Background: this part sets the height of one support point of a heavy granite table, and is turned with a spanner while the table's weight rests on it.

Heights are from the top of the frame tube.
- Below: a boss 36 mm high, threaded M30 × 1.5 right through, with a 15 mm thin locknut on it.
- Above: a loose pad with its underside at 85 mm. A 25 mm bore enters it to 91 mm and ends in a 118° cone.
- The pad must tilt to suit the stone, and must not turn with this part.
- 20 kN downward; adjustment of 5 mm up or down.
- Quantity: 600 a year.

The pad has to stand still while the screw turns under it, so the top is a ball of 20 mm radius. In a 118° cone it touches on a circle of 20.6 mm, inside the 25 mm bore. The neck below is 24 mm across, which clears the bore by 0.5 mm all round and carries 20 kN at 44 MPa.

The spanner needs a grip that stays reachable between pad and locknut. An 18 mm high hexagon, 36 mm across flats, sits there with about 4 mm free above and 12 below. A relief 4 mm long lets the threading tool run out under it.

I turn the part from 36 mm hexagon bar, so the flats need no milling. C45 suits the loaded ball and thread, and blackening with grease keeps rust off. The length is 88 mm.

CAD program (build123d, mm):

```python
"""Support screw. z = 0 is the ball's tip, 95.2 mm above the frame tube. The greased ball turns in the pad, so the pad stands still under the stone: at a friction of 0.15, about 45 N m lift 10 kN, and 90 N m the full 20 kN."""

import math
from build123d import *

JACK_D = 30
JACK_FLATS = 36
JACK_NECK_D = 24
JACK_TIP_R = 20
JACK_HEX, JACK_L = (14, 32), 88  # from the ball's tip to the hexagon's ends, and to the thread's end


def hexagon(flats, z0, z1, mode=Mode.ADD):
    with BuildSketch(Plane.XY.offset(z0)) as s:
        RegularPolygon(flats / 2, 6, major_radius=False)
    extrude(s.sketch, z1 - z0, mode=mode)


JACK_SHOULDER = JACK_NECK_D / 2, math.sqrt(JACK_TIP_R**2 - JACK_NECK_D**2 / 4) - JACK_TIP_R


def support_screw_blank():
    """M30 x 1.5 with a ball tip, as turned."""
    r, corner, (top, low) = JACK_D / 2, JACK_FLATS / math.sqrt(3), JACK_HEX
    with BuildPart() as p:
        with BuildSketch(Plane.XZ):
            with BuildLine():
                RadiusArc((0, 0), JACK_SHOULDER, JACK_TIP_R)
                Polyline(
                    JACK_SHOULDER, (JACK_NECK_D / 2, -top), (JACK_FLATS / 2 - 0.5, -top), (corner + 0.2, -top - 2), (corner + 0.2, 2 - low), (JACK_FLATS / 2 - 0.5, -low),
                    (r - 1.2, -low), (r - 1.2, -low - 4), (r, -low - 4), (r, 1.5 - JACK_L), (r - 1.5, -JACK_L), (0, -JACK_L), (0, 0),
                )
            make_face()
        revolve(axis=Axis.Z)
    return p.part


with BuildPart() as p:
    add(support_screw_blank())
    hexagon(JACK_FLATS, -JACK_L, 0, Mode.INTERSECT)

result = p.part
```
